Carrier for the swing drive of a robot arm: it hangs under the turret and joins motor, reducer and turret.

- Datum: reducer seat z = 0, on the swing axis, z up.
- Reducer below: body 156 mm diameter, entering 22 mm; flange 190 mm; sixteen M8 threads on a 172 mm circle, 22.5° apart.
- Motor above: face at z = 74, 130 mm square, pilot 110 × 4 mm, four M8 screws on a 145 mm circle at 45°.
- Pinion between them: runs in a 40 × 62 × 7 mm lip seal just below the motor.
- Turret: underside at z = 71, bore 196 mm, twelve M8 threads on a 216 mm circle, 30° apart from 15°.
- Cable loops pass outside radius 122 mm.
- Loads: 1,960 N m torque, about 2 kN m tilt; once in a crash, 3.4 kN m torque or 2.6 kN m tilt.
- The gear space holds grease, filled from below and vented from above. Water may collect round the motor.
- 500 a year.

Motor, seal and reducer must share one axis, and the piece carries the whole arm's torque. Ductile iron is stiff and turns well. The hub is sand-cast with a core through it, turned from both ends, drilled and phosphated.

A flange 236 mm across and 14 mm thick bolts up against the turret. Above it a short 196 mm pilot centres the hub. The lower bore takes the reducer's body; the upper one steps from the motor's pilot to the lip seal.

Only twelve of the sixteen reducer threads are used: at 45° a screw's counterbore would leave just 2.5 mm beside the motor's threads. The twelve screws go in from above, in counterbores 23 mm deep that leave 51 mm under the heads. At 1,960 N m each carries 1,960 / 0.086 / 12 = 1.9 kN.

An O-ring groove in the top face keeps water out under the motor. The twelve counterbores lie outside it and would hold water over their screws, so they are filled with sealant once the screws are tight. A long grease port beside the motor reaches the gear space.

The part in build123d (millimetres):

```python
"""Swing hub."""

import math
from functools import cache
from typing import NamedTuple
from build123d import *

STOCK = 3  # on cast faces that are machined
LEAD_IN = 0.5  # at the mouth of each seat
WIDE_FIT = 0.1
PITCH = {3: 0.5, 4: 0.7, 5: 0.8, 6: 1, 8: 1.25, 10: 1.5}
TAP_DRILL = {3: 2.5, 4: 3.3, 5: 4.2, 6: 5, 8: 6.8, 10: 8.5}
CLEARANCE = {3: 3.4, 4: 4.5, 5: 5.5, 6: 6.6, 8: 9, 10: 11}


class Servo(NamedTuple):
    """AC servo with brake and absolute encoder. Its face lies on z = 0, the shaft points up, the sockets to +x."""

    name: str
    frame: int
    pilot: int
    pilot_h: float
    pcd: int
    screw: int
    flange: int
    ends: tuple  # of stator, brake and encoder, behind the face
    encoder_d: int
    shaft_d: int
    shaft_l: int
    socket: tuple  # across, high, behind the face: the power and brake socket
    grams: int


SERVO_130 = Servo("AC servo motor 130 frame, 1.5 kW 400 V 5.4 A, 7.2 N m", 130, 110, 4, 145, 8, 14, (141, 156, 210), 88, 22, 55, (38, 48, 95), 9000)


class Cycloid(NamedTuple):
    """Two-stage cycloidal reducer. The case's seat lies on z = 0, the output looks up, the pinion comes from below."""

    name: str
    od: int
    flange: int
    body: int
    sunk: int  # of the body, below the seat
    case_end: int
    out_z: int
    out_d: int
    pcd: int
    screw: int
    out_pcd: int
    out_n: int
    out_screw: int
    crank_teeth: int
    crank_d: int
    gear_z: int  # underside of the crank gears
    pins: int
    grams: int


CYCLOID_80 = Cycloid("cycloidal reducer size 80, 121 to 1, 784 N m", 190, 26, 156, 22, 40, 44, 138, 172, 8, 108, 12, 10, 54, 22, 4, 40, 9300)
SEAL_W = 7
SEAL_130 = (40, 62)
GEARCASE_80 = 74
PEDESTAL_Z = 64
J1_SEAT = PEDESTAL_Z + CYCLOID_80.out_z
TURRET_Z = 179
HUB_PILOT, HUB_FLANGE, HUB_FLANGE_T, HUB_PCD = 196, 236, 14, 216
CASE_GRIP = 51  # under the heads of the screws into a size 80 case
RING_R = 97
SLOT_W = 15
SLOT_ARC = 22.5
MOTOR_ORING, FACE_GROOVE = (116, 2), (2.7, 1.5)  # under the J1 motor's flange
J1_VENT = (72, 78.75)


def facing(way, x=0, y=0, z=0):
    """The face through a point that looks along way, seen from outside with z up."""
    normal, right = {"+X": ((1, 0, 0), (0, 1, 0)), "-X": ((-1, 0, 0), (0, -1, 0)), "+Y": ((0, 1, 0), (-1, 0, 0)),
                     "-Y": ((0, -1, 0), (1, 0, 0)), "+Z": ((0, 0, 1), (1, 0, 0)), "-Z": ((0, 0, -1), (1, 0, 0))}[way]
    return Plane((x, y, z), right, normal)


def polar(radius, degrees):
    return radius * math.cos(math.radians(degrees)), radius * math.sin(math.radians(degrees))


def circle_of(pcd, count, start=0):
    return [polar(pcd / 2, start + k * 360 / count) for k in range(count)]


def turned(outline):
    """The solid about z of an outline (radius, height)."""
    return Solid.revolve(Face(Wire.make_polygon([(r, 0, z) for r, z in outline])), 360, Axis.Z)


class Holes(NamedTuple):
    """Holes into a face, so deep at full diameter. thread: size, pitch, depth; sink: a counterbore."""

    face: Plane
    spots: list
    d: float
    depth: float
    thread: tuple = None
    sink: tuple = None
    through: bool = False
    reamed: bool = False

    def places(self, lift=0):
        return [self.face.location * Pos(u, v, lift) for u, v in self.spots]

    def tools(self):
        wide, deep = (self.thread[0], self.thread[2]) if self.thread else self.sink or (self.d, self.depth)
        point = 0 if self.through else self.d / 2 * math.tan(math.radians(20))
        step = [(wide / 2, -deep), (self.d / 2, -deep)] if deep < self.depth else []
        tool = turned([(0, 0), (wide / 2, 0), *step, ((self.d if step else wide) / 2, -self.depth), (0, -self.depth - point)])
        return [place * tool for place in self.places()]


class Seat(NamedTuple):
    """A stepped bore into a face, each step (diameter, depth from the face) with a lead-in."""

    face: Plane
    steps: list
    lead: float = LEAD_IN

    def tools(self):
        outline, top = [(0, 0)], 0
        for d, depth in self.steps:
            outline += [(d / 2 + self.lead, -top), (d / 2, -top - self.lead)] if self.lead else [(d / 2, -top)]
            outline, top = outline + [(d / 2, -depth)], depth
        return [self.face.location * turned(outline + [(0, -top)])]


def tapped(face, spots, m, depth, through=False, pitch=None):
    drill = m - pitch if pitch else TAP_DRILL[m]
    pitch = pitch or PITCH[m]
    return Holes(face, spots, drill, depth if through else depth + 3 * pitch, (m, pitch, depth), through=through)


def clear(face, spots, m, depth, sink=None):
    return Holes(face, spots, CLEARANCE[m], depth, sink=sink, through=True)


def machine(features):
    """Cuts holes, seats and pockets from the piece that is being built."""
    for feature in features:
        add(feature.tools(), mode=Mode.SUBTRACT)


GREASE_PORT = dict(m=10, pitch=1, through=True)  # for a DIN 906 plug


def long_port(face, depth):
    """Tapped at its mouth only. Each gearcase has two ports within reach: air and old grease leave by one while it is filled by the other."""
    return Holes(face, [(0, 0)], GREASE_PORT["m"] - GREASE_PORT["pitch"], depth, (GREASE_PORT["m"], GREASE_PORT["pitch"], 12))


def gearcase_bore(motor, seal):
    """From the motor's face: its pilot, the lip seal and the seal's shoulder."""
    return [(motor.pilot, motor.pilot_h + 2), (seal[1], motor.pilot_h + 3 + SEAL_W), (seal[0] + 10, 22)]


def motor_screws(motor):
    return circle_of(motor.pcd, 4, 45)


CASE_SCREWS = [polar(CYCLOID_80.pcd / 2, 90 * k + turn) for k in range(4) for turn in (-SLOT_ARC, 0, SLOT_ARC)]


def gearcase_room(seat_face, reducer, motor, seal, length):
    """The cored grease room behind a reducer's seat, open to the motor's face."""
    wide, slim, hole = reducer.body / 2 - STOCK, motor.pcd / 2 - 12 if reducer is CYCLOID_80 else reducer.out_d / 2 - 2, seal[0] / 2 + 2
    return seat_face.location * turned([(0, STOCK + 1), (wide + 0.5, STOCK + 1), (wide, 2 - reducer.sunk), (slim, 2 - reducer.sunk), (slim - 1, 25 - length),
                                        (slim - 5, 21 - length), (hole, 21 - length), (hole, -length - STOCK - 1), (0, -length - STOCK - 1)])


HUB_TOP = facing("+Z", z=GEARCASE_80)
SWING_HUB = dict(
    case=Seat(facing("-Z"), [(CYCLOID_80.body, CYCLOID_80.sunk + 1)], 1),
    motor_pilot=Seat(HUB_TOP, gearcase_bore(SERVO_130, SEAL_130)),
    motor=tapped(HUB_TOP, motor_screws(SERVO_130), SERVO_130.screw, 19),
    case_screws=clear(HUB_TOP, CASE_SCREWS, CYCLOID_80.screw, GEARCASE_80, sink=(SLOT_W - 1, GEARCASE_80 - CASE_GRIP)),
    flange=clear(facing("+Z", z=TURRET_Z - J1_SEAT), circle_of(HUB_PCD, 12, 15), 8, HUB_FLANGE_T),
    vent=long_port(facing("+Z", *polar(*J1_VENT), GEARCASE_80), GEARCASE_80 - CYCLOID_80.sunk),
)
HUB_UNDER = TURRET_Z - J1_SEAT - HUB_FLANGE_T


@cache
def hub_skin():
    """Carries the J1 motor and reducer under the turret; it stands on the reducer's seat."""
    top, shoulder = GEARCASE_80 + STOCK, TURRET_Z - J1_SEAT + STOCK
    with BuildPart() as hub:
        with BuildSketch(Plane.XZ):
            Polygon((0, -STOCK), (RING_R + 0.5, -STOCK), (RING_R + 2, HUB_UNDER - STOCK), (HUB_FLANGE / 2 + STOCK - 0.5, HUB_UNDER - STOCK), (HUB_FLANGE / 2 + STOCK, shoulder),
                    (HUB_PILOT / 2 + STOCK, shoulder), (HUB_PILOT / 2 + STOCK - 0.2, top), (0, top), align=None)
        revolve(axis=Axis.Z)
    return hub.part


pilot, rim, shoulder = (HUB_PILOT - WIDE_FIT) / 2, HUB_FLANGE / 2, TURRET_Z - J1_SEAT
with BuildPart() as hub:
    add(hub_skin())
    add(gearcase_room(facing("-Z"), CYCLOID_80, SERVO_130, SEAL_130, GEARCASE_80), mode=Mode.SUBTRACT)
    with BuildSketch(Plane.XZ):  # turned all over outside
        Polygon((0, 0), (CYCLOID_80.od / 2, 0), (CYCLOID_80.od / 2, HUB_UNDER), (rim, HUB_UNDER), (rim, shoulder), (pilot, shoulder), (pilot, GEARCASE_80 - LEAD_IN),
                (pilot - LEAD_IN, GEARCASE_80), (0, GEARCASE_80), align=None)
    revolve(axis=Axis.Z, mode=Mode.INTERSECT)
    with BuildSketch(HUB_TOP):  # O-ring's groove
        Circle((sum(MOTOR_ORING) + FACE_GROOVE[0]) / 2)
        Circle((sum(MOTOR_ORING) - FACE_GROOVE[0]) / 2, mode=Mode.SUBTRACT)
    extrude(amount=-FACE_GROOVE[1], mode=Mode.SUBTRACT)
    machine(SWING_HUB.values())

result = hub.part
```
